Two of these close the sides of an oil-filled axle gear case, 300 a year, and each carries one end of the differential and the output shaft that leaves it, under a gear force of up to 2 kN. Distances run outward along the axle from the case's middle: the case's face is at 50 mm, with a 108 mm bore and four M5 threads on a 120 mm circle; the differential's 6005 bearing (47 mm outside) lies from 37 to 49 mm and must be shifted by shims of 0.1 to 1 mm to set the gear mesh; the shaft's 6903 bearing (30 mm outside) lies from 52 to 59 mm, and its 17 x 28 x 7 lip seal from 60 to 67 mm. Screw heads turn with the ring gear up to 42 mm out, between diameters of 72 and 92 mm, the floor is 66 mm below the axle, and a shaft joint begins at 69 mm.

Both bearings share an axis, so I turn their seats in one chucking, together with the spigot that centres the cap in the case. The seal's side follows in a second.

The 6005's seat is 47.03 mm, a sliding fit, because the cap must come off again for a change of shim; its shoulder stands at 49.5 mm, for a shim of 0.5 mm. A shim of 0.1 mm lets the differential's end out from 49 to 49.4 mm, but the collar of the output shaft, which the 6903 holds in place, begins at 49.2 mm: the two collide with any shim under 0.3 mm. So I ask the shaft's designer to turn the collar's inner face back by 0.5 mm, to 49.7 mm, which leaves a gap of 0.3 mm with the thinnest shim; the cap itself stays as it is. The 6903 is pressed into 29.99 mm. The disc's inner face stays at 43 mm, 1 mm clear of the turning screw heads (0.6 mm with the thinnest shim), and only a 57 mm boss reaches in between them to hold the larger bearing.

The flange is 131 mm across and so clears the floor by 0.5 mm. A groove in the spigot takes an O-ring of 2 mm cord in a gap of 1.6 mm, a squeeze of 20%. Outside, the boss tapers to 40 mm round the seal. The material is 6061-T6, anodised with the seats masked.

The part in build123d (millimetres):

```python
"""Bearing cap."""

import math
from build123d import *

def sin(angle):
    return math.sin(math.radians(angle))


def cos(angle):
    return math.cos(math.radians(angle))


CLEAR = {3: 3.4, 4: 4.5, 5: 5.5, 6: 6.6, 8: 9}  # clearance holes, ISO 273 medium
B6005 = (25, 47, 12, 32)
B6903 = (17, 30, 7, 21.2)
SEAT_FIT = 0.01
SHIM = 0.5
CASE_HALF = 50
CASE_BORE = 108
CAGE_SEAT = 37
CAGE_END = CAGE_SEAT + B6005[2]
OUT_BEARING = CAGE_END + 3
OUT_SEAL = (17, 28, 7)
CAP_SPIGOT, CAP_D, CAP_T, CAP_PCD, CAP_BOSS, CAP_NOSE = 7, 131, 6, 120, 57, 40
CAP_END = OUT_BEARING + B6903[2] + 1 + OUT_SEAL[2]
CAP_GROOVE = (104.8, 2.7)
DOWN = (Align.CENTER, Align.CENTER, Align.MAX)


def circle(pcd, count, z=0, start=45):
    return [(pcd / 2 * cos(start + k * 360 / count), pcd / 2 * sin(start + k * 360 / count), z) for k in range(count)]


def outline(points, plane=Plane.XY, radius=0):
    with BuildSketch(plane) as sketch:
        Polygon(*points, align=None)
        if radius:
            fillet(sketch.vertices(), radius)
    return sketch.sketch


def holes(d, depth, places):
    with Locations(*places):
        Cylinder(d / 2, depth, align=DOWN, mode=Mode.SUBTRACT)


def turned(profile):
    """Revolves (radius, z) points about z."""
    revolve(outline(profile, Plane.XZ), Axis.Z)


def ring(bore, outside, low, high, lead=0):
    """The section of a ring, with a lead-in at its outer edges."""
    r, big = bore / 2, outside / 2
    return [(r, low), *([(big - lead, low), (big, low + lead), (big, high - lead), (big - lead, high)] if lead else [(big, low), (big, high)]), (r, high)]


CAP_INNER, CAP_FACE, CAP_LIP = CASE_HALF - CAP_SPIGOT, CASE_HALF + CAP_T, OUT_BEARING + B6903[2]
GROOVE_Z = CAP_INNER + CAP_SPIGOT / 2
SMALL_SEAT, LARGE_SEAT = (B6903[1] - SEAT_FIT) / 2, (B6005[1] + 0.03) / 2  # the cage's bearings slide in against the shims that set the mesh
CAP_OUTSIDE = [(CAP_BOSS / 2, CAGE_SEAT), (CAP_BOSS / 2, CAP_INNER), (CASE_BORE / 2 - 0.52, CAP_INNER), (CASE_BORE / 2 - 0.02, CAP_INNER + 0.5), (CASE_BORE / 2 - 0.02, CASE_HALF),
               (CAP_D / 2, CASE_HALF), (CAP_D / 2, CAP_FACE), (CAP_BOSS / 2, CAP_FACE), (CAP_NOSE / 2, CAP_END)]
CAP_INSIDE = [(OUT_SEAL[1] / 2, CAP_END), (OUT_SEAL[1] / 2, CAP_LIP + 1), (13, CAP_LIP + 1), (13, CAP_LIP), (SMALL_SEAT, CAP_LIP), (SMALL_SEAT, CAGE_END + 1.5), (21, CAGE_END + 1.5),
              (21, CAGE_END + SHIM), (LARGE_SEAT, CAGE_END + SHIM), (LARGE_SEAT, CAGE_SEAT + 0.5), (LARGE_SEAT + 0.5, CAGE_SEAT)]

with BuildPart() as cap:
    turned(CAP_OUTSIDE + CAP_INSIDE)
    revolve(outline(ring(CAP_GROOVE[0], CASE_BORE, GROOVE_Z - CAP_GROOVE[1] / 2, GROOVE_Z + CAP_GROOVE[1] / 2), Plane.XZ), Axis.Z, mode=Mode.SUBTRACT)
    holes(CLEAR[5], CAP_T, circle(CAP_PCD, 4, CAP_FACE))

result = cap.part
```
